- In a die casting machine's shot cylinder, oil flows through a hollow intensifier piston and a check valve in its nose. While the intensifier is home, this part must hold the valve open, so that the returning plunger can push its oil back.
- Datum: the inner face of the cover behind the intensifier. On the intensifier's axis it has a hole M20 x 2.5, threaded 30 mm deep.
- With the intensifier home, the shut valve's stem, 16 mm thick, ends 654 mm from the cover. Pushed 20 mm further away, the valve is fully open.
- The intensifier's bore is 80 mm. Outside, its nose is 120 mm thick and its tail, toward the cover, 100 mm. It moves 120 mm away from the cover, and the valve must shut early in that stroke.
- During the shot 161 L/s of mineral oil pass through this bore, at up to 140 bar.
- Load along the axis: about 10 bar on the 80 mm seat, 5,027 x 1 = 5 kN, an estimate to be tested.
- 30 a year.

A fixed rod needs no control: the intensifier itself carries the valve onto it and off again. The rod reaches 671 mm from the cover, which holds the valve 17 mm open; the shot's oil can push it open the rest of the way. Once the intensifier has moved 17 mm, the valve can shut, and 103 mm of stroke remain to build pressure.

A reach of 674 mm would give the full 20 mm of lift, but leave nothing for tolerances. During the shot, oil at 140 bar presses the intensifier home with 14 x π/4 x (120² - 100²) = 48 kN. If such a rod were a little too long, the valve would come to the end of its lift first, and the rod would take that force, which is more than twice what buckles it. The 3 mm that the rod stops short are for the tolerances of the rod and of the pieces between cover and valve.

The danger is buckling, since the rod is held only at the cover. At 25 mm in diameter it buckles at π² x 206,000 x 19,175 / (4 x 671²) = 22 kN, against a load of 5 kN; its spanner flats take less than 2% of that strength. A rod of 16 mm would give way at 3.6 kN. Yet 25 mm block only a tenth of the 80 mm bore.

The last 40 mm are 16 mm thick, as is the valve's stem. At the other end is the M20 thread, with an undercut of 16 mm behind it, so that the shoulder seats on the cover and fixes the reach. A round rod would have nothing to tighten it by, so this one has two spanner flats, 22 mm across and 25 mm long, 3 mm from the shoulder. The thread is set in locking compound, without which the rod could work loose in the oil stream.

It is turned from bright, quenched and tempered 42CrMo4.

The model, in OpenSCAD:

```openscad
// Poppet lifter.

$fn = 96;

SPIGOT_L = 25;
BARREL_X1 = 2800;
MANIFOLD_X1 = 3600;
BOOST_NOSE = BARREL_X1 + 45;
POPPET_X = 56;
LIFTER_D = 25;
LIFT_SPARE = 3;  // the rod stops short of the valve's full lift, for tolerances
FLATS = 22;  // across the spanner flats; the thread is set in locking compound
FLATS_Z = 3;  // where they begin
FLAT_L = 25;

edge = 1;  // chamfer at both ends

// Holds the check valve open while the intensifier is home, so that the plunger can push its oil back
length = MANIFOLD_X1 - SPIGOT_L - BOOST_NOSE - POPPET_X - LIFT_SPARE;

difference() {
    rotate_extrude()
        polygon([
            [0, -30],
            [20 / 2 - edge, -30],
            [20 / 2, -30 + edge],
            [20 / 2, -6],
            [16 / 2, -6],
            [16 / 2, 0],
            [LIFTER_D / 2, 0],
            [LIFTER_D / 2, length - 40],
            [16 / 2, length - 40],
            [16 / 2, length - edge],
            [16 / 2 - edge, length],
            [0, length]
        ]);
    for (s = [-1, 1])  // spanner flats
        translate([0, s * (FLATS + LIFTER_D) / 2, FLATS_Z + FLAT_L / 2])
            cube([2 * LIFTER_D, LIFTER_D, FLAT_L], center = true);
}
```
